- Closes the back of a toy robot's head and limits how far the head turns.
- All heights are from the head's underside; the neck's axis lies in the seam with the front half.
- Front half: four posts, 4.4 mm across, project 1 mm past the seam, 19 mm either side, at heights 6.6 and 45.4. They take 2.2 × 6.5 mm tapping screws with 4.2 mm heads.
- Neck: 12 mm journal. Its rubber ring needs a floor at height 3. A pointed lug faces rearward, 5.4 mm wide, between heights 1.3 and 2.9. Its two flanks stand at 45° to the middle, each 6.5 mm from the axis.
- The head must stop at ±45° and bear 0.45 N·m there, and a 67 N upward pull.
- Ear spigots, 9.4 mm, lie in the seam, tipped 5.5° down toward their outer ends. Each enters through a flat seat on the head's side, at height 22.7 and 30.8 mm from the neck's axis.
- White; 60,000 a year.

The shell is ABS, 1.8 mm thick, and leaves its mould along the screws' direction. Four 7 mm sleeves run from the seam to the back wall. Each has a 4.6 mm socket, 1 mm deep, which locates the front half's post, and a well that puts the screw's head 2.5 mm behind the seam. A short screw therefore serves although the head is deep.

The floor is 3 mm thick round the neck, with half of a 12.2 mm bore. The stop is a notch cut into this floor from 1 mm up. Below it a 1 mm lip remains, and still guides the journal at the rear. The notch also takes away most of the floor that the rubber ring needs on this half. The ring lies between 12 and 15 mm across, and only about 15° of it at either end, next to the seam, is still borne here. The front half's floor is whole, so the ring is carried and squeezed there, and the neck's friction comes almost wholly from that half.

The notch's side walls stand 6.5 mm from the axis. After 45° the lug's flank lies flat on one of them, so the 0.45 N·m is spread over a face, not a corner. Half holes of 9.6 mm close round the ear spigots.

CAD program (build123d, mm):

```python
"""Helmet rear. Here z is measured from the floor on which the robot stands: the head's underside is at NECK_Z, 160.6. The seam is y = 0, and the back of the head is toward +y."""

import math
from bisect import bisect
from functools import cache
from itertools import accumulate
from build123d import *

WALL = 1.8  # the shell's thickness
DRAFT, FINE_DRAFT = 0.7, 0.55  # on walls; on pivots and in bores
RUN = 0.2  # on the diameter of a moulded pivot
PAST = 1.5  # a shell's room is drawn this far past its seam
CLEAR_D = 2.4
WELL_D = 4.6
BOSS_D = 7
NEST = 1  # a post enters the boss opposite, and locates the halves
SEAT = 2.5  # from the seam to the screw's head
NECK_Z = 160.6
HELMET = [(160.2, -21, 21, -17, 17, 2.7), (161.6, -26, 26, -22.4, 22.5, (2.5, 2.9)), (166, -28.6, 28.6, -25.4, 26, (2.4, 2.9)),
          (176, -31.5, 31.5, -28.2, 30.3, (2.3, 2.8)), (187, -33.2, 33.2, -29, 33, (2.3, 2.8)), (197, -32.4, 32.4, -27.6, 32.8, (2.3, 2.8)),
          (205, -29.2, 29.2, -24.2, 29.8, (2.3, 2.8)), (211, -23.6, 23.6, -18.4, 24.4, (2.3, 2.7)), (214.6, -15, 15, -11.4, 15.6, 2.3), (216, -4, 4, -3, 4, 2)]
CREST = [(0, 218.4, 12.6), (8, 217.5, 12.5), (14.5, 215.5, 12.3), (19, 212, 12), (21.6, 208, 11.8)]  # from the seam, height, half width
CREST_REAR = 1.3  # the crest is this many times as long behind the seam as in front of it
CHEEK_PLATE = [(24, 192.6), (28.6, 200.2), (33, 195), (33, 184), (24, 182.4)]
BROW = [(10, 200.6), (14.4, 204.2), (6, 205.8, 20)]
HELMET_POSTS = [(s * x, z) for s in (1, -1) for x, z in ((19, 206), (19, 167.2))]
EAR_X, EAR_Z, EAR_TILT = 30.8, 183.3, 5.5
EAR_HOLE_D = 9.6
NECK_D = 12
CHIN_W, CHIN_T = 26, 3  # the helmet's floor is thicker round the neck
NECK_STOP = 6.5
NECK_LIP = 1  # under the lug, the rear half of the neck's bearing
FRONT_BACK = Plane(origin=(0, 0, 0), x_dir=(0, 0, 1), z_dir=(0, 1, 0))  # shells that part at y = 0


def slope(degrees):
    return math.tan(math.radians(degrees))


def both_sides(half):
    """The points of a half outline, and their mirror image."""
    return [*half, *[(-p[0], *p[1:]) for p in reversed(half) if p[0]]]


def oblong(at, width, height, radius=0.0):
    return [(at[0] + i * width / 2, at[1] + j * height / 2, radius) for i, j in ((-1, -1), (1, -1), (1, 1), (-1, 1))]


def outline(points, plane=Plane.XY, inset=0.0):
    """The sketch of a polygon. A point's third number rounds its corner; an inset moves every edge inward."""
    corners = [Vector(p[0], p[1]) for p in points]
    hand = math.copysign(1, sum(a.cross(b).Z for a, b in zip(corners, corners[1:] + corners[:1])))
    arcs = []
    for before, here, after, p in zip(corners[-1:] + corners[:-1], corners, corners[1:] + corners[:1], points):
        u, v = (here - before).normalized(), (after - here).normalized()
        here += Vector(-u.Y - v.Y, u.X + v.X) * (hand * inset / (1 + u.dot(v)))
        turn = math.atan2(u.cross(v).Z, u.dot(v))
        if len(p) > 2 and p[2]:
            radius = max(p[2] - inset * math.copysign(1, turn * hand), 0.2)
            run, rise = radius * math.tan(abs(turn) / 2), radius * (1 / math.cos(turn / 2) - 1)
            arcs.append([here - u * run, here + (v - u).normalized() * rise, here + v * run])
        else:
            arcs.append([here])
    edges = []
    for arc, following in zip(arcs, arcs[1:] + arcs[:1]):
        edges += [Edge.make_three_point_arc(*arc)] if len(arc) > 1 else []
        edges.append(Edge.make_line(arc[-1], following[0]))
    face = Face(Wire(edges))
    return plane * (face if hand > 0 else -face)


def square_to(axis, level):
    """The sketch plane square to an axis: (y, z) along x, (x, z) along y, (x, y) along z."""
    return {"x": Plane.YZ.offset(level), "y": Plane.XZ.offset(-level), "z": Plane.XY.offset(level)}[axis]


def prism(points, axis, start, end, draft=0.0, inset=0.0):
    """An outline drawn along an axis; with draft it narrows toward its end."""
    first = outline(points, square_to(axis, start), inset)
    if not draft:
        return Solid.extrude(first, Vector(*((end - start) * (a == axis) for a in "xyz")))
    last = outline(points, square_to(axis, end), inset + abs(end - start) * slope(draft))
    return Solid.make_loft([first.outer_wire(), last.outer_wire()], ruled=True)


def along(axis, at, level, way=1):
    """The place on an axis, given by the other two coordinates, with its z pointing one way or the other."""
    origin = [*at]
    origin.insert("xyz".index(axis), level)
    return Plane(origin, x_dir=(0, 0, 1) if axis != "z" else (1, 0, 0), z_dir=[way * (a == axis) for a in "xyz"]).location


def section(points):
    """The sketch of a turned shape, from (radius, height) points."""
    return outline(points, Plane.XZ)


def turned(points, place=Location()):
    return place * Solid.revolve(section(points), 360, Axis.Z)


def rod(d, axis, at, start, end, draft=0.0, lead=0.0):
    """A round pin or hole along an axis, d across at its start. A lead chamfers the start of a pin, or, if negative, flares a hole."""
    length = abs(end - start)
    mouth = [(d / 2 - lead, 0), (d / 2, abs(lead))] if lead else [(d / 2, 0)]
    return turned([(0, 0), *mouth, (d / 2 - length * slope(draft), length), (0, length)], along(axis, at, start, math.copysign(1, end - start)))


def block(x=(-99, 99), y=(-99, 99), z=(-99, 299)):
    return Solid.make_box(*(abs(b - a) for a, b in (x, y, z)), Plane((min(x), min(y), min(z))))


def cut(*shapes):
    add(shapes, mode=Mode.SUBTRACT)


def within(room, *features):
    """Posts and ribs, trimmed where they run into a shell's wall."""
    return room & Compound(list(features[0].fuse(*features[1:]).solids()) if len(features) > 1 else list(features[0].solids()))


def boss(axis, at, side, seam=0.0):
    """The sleeve in the half from which a screw goes in."""
    return rod(BOSS_D, axis, at, seam, seam + side * 40, -DRAFT)


def well(axis, at, side, seam=0.0):
    """Through a boss: the nest of the post opposite, the screw's hole, and the well for its head."""
    r, hole = WELL_D / 2, CLEAR_D / 2
    return turned([(0, 0), (r + 0.3, 0), (r, 0.3), (r, NEST), (hole, NEST), (hole, SEAT), (r, SEAT), (r + 40 * slope(DRAFT), 42), (0, 42)], along(axis, at, seam, side))


def half_section(height, u0, u1, seam, crown, power, lean, square):
    """Half an outline from u0 to u1 along the seam, bulging to crown. Power 2 is an ellipse, 6 nearly square."""
    middle, half, high = (u0 + u1) / 2, (u1 - u0) / 2, crown - seam
    lean = min(lean * abs(high), 0.6 * half)
    turns = [k * math.pi / 200 for k in range(201)]
    rise = [abs(math.sin(t)) ** (2 / power) if 0 < k < 200 else 0 for k, t in enumerate(turns)]
    fine = [Vector(height, middle + (half - lean * r) * math.copysign(abs(math.cos(t)) ** (2 / power), math.cos(t)), seam + high * r) for t, r in zip(turns, rise)]
    run = [0, *accumulate((b - a).length for a, b in zip(fine, fine[1:]))]
    count = 24 if square else 16
    spots = [(bisect(run, s := run[-1] * k / count) - 1, s) for k in range(1, count)]
    points = [fine[0], *(fine[i] + (fine[i + 1] - fine[i]) * ((s - run[i]) / (run[i + 1] - run[i])) for i, s in spots), fine[-1]]
    ways = [Vector(0, -lean, way * high).normalized() * (run[-1] / count) for way in (1, -1)]
    return Wire([Edge.make_spline(points, ways, parameters=list(range(count + 1)), scale=False), Edge.make_line(fine[-1], fine[0])])


def even(rows, count=16):
    """Rows at even steps, on curves that pass through the given ones and never overshoot them."""
    steps = [math.hypot(b[0] - a[0], max(abs(v - u) for u, v in zip(a[1:4], b[1:4]))) for a, b in zip(rows, rows[1:])]
    rates = [[(v - u) / h for u, v in zip(a, b)] for a, b, h in zip(rows, rows[1:], steps)]
    slopes = [rates[0], *([2 * p * q / (p + q) if p * q > 0 else 0 for p, q in zip(a, b)] for a, b in zip(rates, rates[1:])), rates[-1]]
    out = []
    for i in range(count):
        s, k = i * sum(steps) / (count - 1), 0
        while k < len(steps) - 1 and s > steps[k]:
            s, k = s - steps[k], k + 1
        t, h = s / steps[k], steps[k]
        out.append([(1 + 2 * t) * (1 - t) ** 2 * a + t * (1 - t) ** 2 * h * p + t * t * (3 - 2 * t) * b + t * t * (t - 1) * h * q
                    for a, b, p, q in zip(rows[k], rows[k + 1], slopes[k], slopes[k + 1])])
    return out


def skin(rows, side, inset=0.0, at=FRONT_BACK):
    """The half of a lofted body on one side of its seam. With an inset it is the room inside, and reaches past the seam."""
    way = side * round(sum(at.z_dir))
    rows = even([(r[0], r[1], r[2], abs(r[3 + (side > 0)]), r[5][side < 0] if isinstance(r[5], tuple) else r[5]) for r in rows])
    sections, square = [], max(row[4] for row in rows) > 3.5
    for k, (height, u0, u1, crown, power) in enumerate(rows):
        a, b = rows[max(k - 1, 0)], rows[min(k + 1, len(rows) - 1)]
        grows = [sign * (b[i] - a[i]) / (b[0] - a[0]) for i, sign in ((1, -1), (2, 1), (3, 1))]
        mean = sum(grows) / 3
        lift = inset * mean / math.hypot(1, mean)
        less = [inset * min(math.hypot(1, g) - g * mean / math.hypot(1, mean), 1.5) for g in grows]
        lean = slope(2 if square else 1.2) * min(math.hypot(1, grows[1]), 3)
        sections.append(at * half_section(height + lift, u0 + less[0], u1 - less[1], -way * PAST * (inset > 0), way * max(crown - less[2], 0.3), power, lean, square))
    return Solid.make_loft(sections)


def trim(points, axis, side, inset=0.0, reach=40):
    """A drafted prism from the seam outward, which gives a skin its flat faces."""
    return prism(points, axis, -side * PAST * 2 * (inset > 0), side * reach, DRAFT, inset)


def crest(side, inset=0.0, narrower=0.0, rows=CREST):
    """The ridge over the helmet, lofted from the seam."""
    stretch = CREST_REAR if side > 0 else 1
    sections = []
    for y, top, half in rows:
        level = side * (y * stretch - inset * y / CREST[-1][0]) if y else -side * PAST * (inset > 0)
        ridge = [(half - narrower + 4, top - 8), (half - narrower, top, 1)]
        sections.append(outline(both_sides(ridge), square_to("y", level), inset).outer_wire())
    return Solid.make_loft(sections)


def ear_place(s):
    return Location((s * EAR_X, 0, EAR_Z), (0, s * (90 + EAR_TILT), 0))


@cache
def helmet_form(side, inset=0.0):
    flats = both_sides([(EAR_X + (z - EAR_Z) * slope(EAR_TILT), z) for z in (NECK_Z, 230)])  # chin, and seats of the ears
    with BuildPart() as form:
        add(skin(HELMET, side, inset))
        add(crest(side, inset))
        if not inset:
            add(crest(side, 0, 3.8, [(y, top + 0.35, half) for y, top, half in CREST[:3]]) & block(z=(214.8, 230)))  # panel on the crest
        if not inset and side < 0:
            plates = [prism([(s * x, z) for x, z in CHEEK_PLATE], "y", -7, -40, DRAFT) for s in (1, -1)]
            add(within(skin(HELMET, side, -0.5), *plates, prism(both_sides(BROW), "y", -15, -40, DRAFT)))
        add(trim(flats, "y", side, inset), mode=Mode.INTERSECT)
    return form.part


def helmet_openings(side):
    """The holes in the seam: for the ears and the neck, and behind the neck the notch that limits its turn."""
    ears = [turned([(0, -3), (EAR_HOLE_D / 2, -3), (EAR_HOLE_D / 2, 12), (0, 12)], ear_place(s)) for s in (1, -1)]
    neck = rod(NECK_D + RUN, "z", (0, 0), NECK_Z - 20, NECK_Z + CHIN_T + 1)
    notch = prism(both_sides([(NECK_STOP + 0.08, -1), (NECK_STOP - 0.02, NECK_STOP + 0.4), (NECK_STOP / 2, NECK_STOP + 3, 3)]), "z", NECK_Z, NECK_Z + CHIN_T + 1)
    over_lip = prism(oblong((0, NECK_Z + NECK_LIP + CHIN_T), CHIN_W, 2 * CHIN_T), "y", -1, 30, FINE_DRAFT)
    return [*ears, neck, notch & over_lip] if side > 0 else [*ears, neck]


def chin_pad(side):
    return prism(oblong((0, NECK_Z + CHIN_T - 4), CHIN_W, 8, 1), "y", 0, side * 30, -FINE_DRAFT)


@cache
def make_helmet_rear():
    with BuildPart() as helmet:
        add(helmet_form(1))
        cut(helmet_form(1, WALL))
        add(within(helmet_form(1, WALL / 2), chin_pad(1), *[boss("y", at, 1) for at in HELMET_POSTS]))
        cut(*helmet_openings(1), *[well("y", at, 1) for at in HELMET_POSTS])
    return helmet.part


result = make_helmet_rear()
```
